This is the skirt that lets a suction pool cleaner hold to floors and walls. It has to follow the curve between them, about 300 mm in radius, and ride over edges, all while turning freely on the cleaner's foot. The foot offers a groove with a root 106 mm across, open from 20.1 to 25.2 mm above the floor. The flange below the groove is 116 mm across and the collar above it 130 mm. A wear ring 118.4 mm across turns underneath, with its top at 17.9 mm, and must not be touched.

Pump suction is 0.2 to 0.4 bar, and water must still reach the mouth if the rim seals. The whole cleaner has to fit a carton 480 mm wide. Owners replace the part by hand; it lives in chlorine and sun, and 30,000 are needed yearly.

A rigid plate would bridge the curve, so the disc is moulded in soft TPU and pleated. Eighty hollow pleats, in ten groups of eight, have walls of about 1 mm; they open and close as the rim bends. Between the groups lie ten panels 1.5 mm thick. They end in upturned tabs that ride up edges, at 425 mm across.

The hub is 3 mm thick and 4.3 mm high, with a bore of 107.2 mm. That leaves 0.6 mm all round the groove's root and 0.8 mm of height. The 116 mm flange holds it by 4.4 mm, yet it can be worked over one side first. Outside the hub the underside stays at 20.2 mm out to a radius of 60 mm, clear of the wear ring.

Three 29 mm vents, 1,980 mm² together, feed the mouth when the rim seals. The pleats run outward, so melt from the hub flows along them.

CAD program (CadQuery, mm):

```python
"""Disc."""

import math
import cadquery as cq

GROOVE_R = 53
DISC_FLANGE = (58, 18.1, 20.1)
COLLAR_Z = 25.2
DISC_R = 212.5
GROUPS, PLEATS, PLEAT_PITCH = 10, 8, 2.72
SECTOR, GROUP_ARC = 360 / GROUPS, (PLEATS - 1) * PLEAT_PITCH
HUB_R, HUB_T, HUB_Z, HUB_TOP = GROOVE_R + 0.6, 3, DISC_FLANGE[2] + 0.1, COLLAR_Z - 0.7  # runs in the groove of the foot
HUB_WEB_R = 60  # under the collar the disc rises to its hub, over the wear ring
BEAD_R, BEAD_Z = 69.5, 21.3
CENTRE = [(73, 18.7), (95, 17.6), (124, 13.2)]
PANEL = [(125.5, 11.5), (189, 1.5)]
CREST = [(120.5, 12.3), (149, 16.3), (205, 10)]  # a pleat rises in an arc to the second point and falls straight to the third
CREST_FALL = (CREST[1][1] - CREST[2][1]) / (CREST[2][0] - CREST[1][0])
PLEAT_HALF, PLEAT_DRAFT, PLEAT_ROUND, SLOT_START = 1.9, 0.06, 0.8, 128
PLEAT_END = ((196.5, -1), (205.6, 9.5))  # the crests overhang the valleys
CENTRE_T, MEMBRANE, PLEAT_WALL, TAB_T = 2.5, 1.5, 1.05, 2.2
TAB = [(184, 0.3, 1), (190, 2, 3), (200, 4.3, 10), (206, 6.2, 13), (215, 9.3, 13)]  # radius, z of the floor, width of the cove at each side
VENTS, VENT_D, VENT_R, VENT_TURN = 3, 29, 95, -4.5


def curve(rows):
    """The sizes at any station, on smooth curves that pass through the rows and never overshoot them."""
    steps = [b[0] - a[0] for a, b in zip(rows, rows[1:])]
    rates = [[(q - p) / h for p, q in zip(a[1:], b[1:])] for a, b, h in zip(rows, rows[1:], steps)]
    slopes = [rates[0], *([2 * p * q / (p + q) if p * q > 0 else 0 for p, q in zip(a, b)] for a, b in zip(rates, rates[1:])), rates[-1]]

    def at(u):
        k = min(max(sum(r[0] <= u for r in rows) - 1, 0), len(steps) - 1)
        t, h = (u - rows[k][0]) / steps[k], steps[k]
        return [(1 + 2 * t) * (1 - t) ** 2 * a + t * (1 - t) ** 2 * h * p + t * t * (3 - 2 * t) * b + t * t * (t - 1) * h * q
                for a, b, p, q in zip(rows[k][1:], rows[k + 1][1:], slopes[k], slopes[k + 1])]

    return at


def through(section, rows, step):
    """A smooth solid lofted through section(u), at even steps from the first row to the last."""
    first, last, sizes = rows[0][0], rows[-1][0], curve(rows)
    fine = [first + (last - first) * k / 400 for k in range(401)]
    run = [0]
    for a, b in zip(fine, fine[1:]):
        run.append(run[-1] + math.hypot(b - a, 0.4 * max(abs(q - p) for p, q in zip(sizes(a), sizes(b)))))
    least, place = round(run[-1] / step), curve(list(zip(run, fine)))
    for count in range(least, least + 12):
        solid = cq.Solid.makeLoft([section(place(run[-1] * k / count)[0]) for k in range(count + 1)])
        if all(e._geomAdaptor().Degree() <= 3 for e in solid.Edges() if e.geomType() == "BSPLINE"):  # a higher degree ripples at the ends
            break
    return solid


def spline(points):
    """The cubic spline that these points (seven or more) control."""
    p = [cq.Vector(*q) for q in points]
    knots = [
        p[0],
        (p[1] * 3 + p[2] * 7 + p[3] * 2) * (1 / 12),
        *((a + b * 4 + c) * (1 / 6) for a, b, c in zip(p[2:], p[3:], p[4:-2])),
        (p[-2] * 3 + p[-3] * 7 + p[-4] * 2) * (1 / 12),
        p[-1],
    ]
    tangents = [(p[1] - p[0]) * 3, (p[-1] - p[-2]) * 3]
    return cq.Edge.makeSpline(knots, tangents=tangents, parameters=[float(k) for k in range(len(knots))], scale=False)


def outline(u, *runs):
    """A closed section at u. Each run is a corner or the control points of a spline, in (y, w); straight lines join the runs."""
    edges = []
    for run, following in zip(runs, runs[1:] + runs[:1]):
        if len(run) > 1:
            edges.append(spline([(u, y, w) for y, w in run]))
        edges.append(cq.Edge.makeLine(cq.Vector(u, *run[-1]), cq.Vector(u, *following[0])))
    return cq.Wire.assembleEdges(edges)


def both_sides(run):
    """A run and its mirror image, as one."""
    return run + [(-a, w) for a, w in run[::-1] if a]


def pleat_form(wall, start, end, flare):
    """A pleat along x, or with its wall taken off, the slot inside it."""
    (r0, z0), (r1, z1), (_, tip) = [(r, z - wall) for r, z in CREST]
    side = [(PLEAT_HALF - wall + (tip - z) * PLEAT_DRAFT + (flare if z < 0 else 0), z) for z in (-3, 5, 20)]
    section = cq.Workplane("YZ", origin=(start, 0, 0)).polyline(both_sides(side)).close().extrude(100)
    return (
        cq.Workplane("XZ")
        .moveTo(r0, z0)
        .lineTo(r0, -1 - wall)
        .lineTo(end, -1 - wall)
        .lineTo(end, z1 - (end - r1) * CREST_FALL)
        .lineTo(r1, z1)
        .tangentArcPoint((r0, z0), relative=False)
        .close()
        .extrude(5, both=True)
        .intersect(section)
    )


def pleat():
    return (
        pleat_form(0, CREST[0][0] - 1, CREST[2][0], 2.6)
        .edges()
        .filter(lambda e: e.Length() > 10 and e.Center().z > 8)
        .fillet(PLEAT_ROUND)
    )


def turned(part, angles):
    """Copies of a part, turned about the axis of the disc."""
    return cq.Workplane("XY").newObject([part.val().rotate(cq.Vector(0, 0, 0), cq.Vector(0, 0, 1), a) for a in angles])


def at_pleats(part):
    return turned(part, [g * SECTOR - GROUP_ARC / 2 + k * PLEAT_PITCH for g in range(GROUPS) for k in range(PLEATS)])


def tab():
    """The scoop at the end of a panel, which rides up steps and walls."""
    spread = math.tan(math.radians((SECTOR - GROUP_ARC) / 2))

    def section(r):
        (floor, cove), half = curve(TAB)(r), r * spread - 0.3
        crest = max(CREST[2][1] + (CREST[2][0] - r) * CREST_FALL - 1.1, floor + 0.8)
        top = [(half, crest), (half - 0.25 * cove - 0.3, (floor + crest) / 2), (half - 0.6 * cove - 0.6, floor + 0.7), (half - cove - 4, floor + 0.3), (0, floor - 0.15)]
        return outline(r, [(half + 0.2, -2)], both_sides(top), [(-half - 0.2, -2)])

    x, y = DISC_R * math.cos(math.radians(7)), DISC_R * math.sin(math.radians(7))
    return (
        cq.Workplane("XY", origin=(0, 0, -1))
        .polyline([(x, y), (198, 33), (180, 33), (180, -33), (198, -33), (x, -y)])
        .threePointArc((DISC_R, 0), (x, y))
        .close()
        .extrude(15)
        .edges("|Z")
        .edges(">X")
        .fillet(9)
        .intersect(cq.Workplane(obj=through(section, TAB, 5)))
    )


def disc_top():
    """The upper side of the disc, filled down to the floor."""
    trough, rim = (BEAD_R - 3, CENTRE[0][1]), PLEAT_END[1][0] - 3
    vents = cq.Workplane("XY").polarArray(VENT_R, VENT_TURN, 360, VENTS).circle(VENT_D / 2).extrude(30, both=True)
    return (
        cq.Workplane("XZ")
        .polyline([
            trough, (HUB_WEB_R + 0.7, HUB_Z + CENTRE_T), (HUB_R + HUB_T + 0.1, HUB_Z + CENTRE_T), (HUB_R + HUB_T, HUB_TOP),
            (HUB_R + 0.6, HUB_TOP), (HUB_R, HUB_TOP - 0.6), (HUB_R + 0.3, -1.5), (rim, -1.5), (rim, 3.7), *PANEL[::-1], CENTRE[-1],
        ])
        .threePointArc(CENTRE[1], CENTRE[0])
        .threePointArc((BEAD_R, BEAD_Z), trough)
        .close()
        .revolve(360, (0, 0, 0), (0, 1, 0))
        .union(at_pleats(pleat()))
        .union(turned(tab(), [(g + 0.5) * SECTOR for g in range(GROUPS)]))
        .cut(vents)
    )


def disc_underside():
    """All that lies under the disc: its hollow, the slots of the pleats and the undercut at their ends."""
    centre = [(r, z - CENTRE_T) for r, z in CENTRE[:2]] + [(CENTRE[2][0] - 3, CENTRE[2][1] - CENTRE_T + 0.3)]
    rim = [(PANEL[-1][0] + 2, 0), *((r, curve(TAB)(min(r, DISC_R))[0] - TAB_T) for r in (TAB[2][0], TAB[3][0], DISC_R + 0.1, DISC_R + 35))]
    arc = GROUP_ARC + 0.7
    undercut = (
        cq.Workplane("XZ")
        .polyline([PLEAT_END[0], *((PLEAT_END[1][0] + 2, z) for _, z in PLEAT_END), PLEAT_END[1]])
        .close()
        .revolve(arc, (0, 0, 0), (0, 1, 0))
    )
    return (
        cq.Workplane("XZ")
        .polyline([
            centre[-1], *((r, z - MEMBRANE) for r, z in PANEL), *rim, (rim[-1][0], -30), (0, -30), (0, HUB_Z),
            (HUB_WEB_R, HUB_Z), (BEAD_R - 3.7, centre[0][1]), centre[0],
        ])
        .threePointArc(centre[1], centre[2])
        .close()
        .revolve(360, (0, 0, 0), (0, 1, 0))
        .union(turned(undercut, [g * SECTOR - arc / 2 for g in range(GROUPS)]))
        .union(at_pleats(pleat_form(PLEAT_WALL, SLOT_START, CREST[2][0] + 2, 0)))
    )


result = disc_top().cut(disc_underside())
```
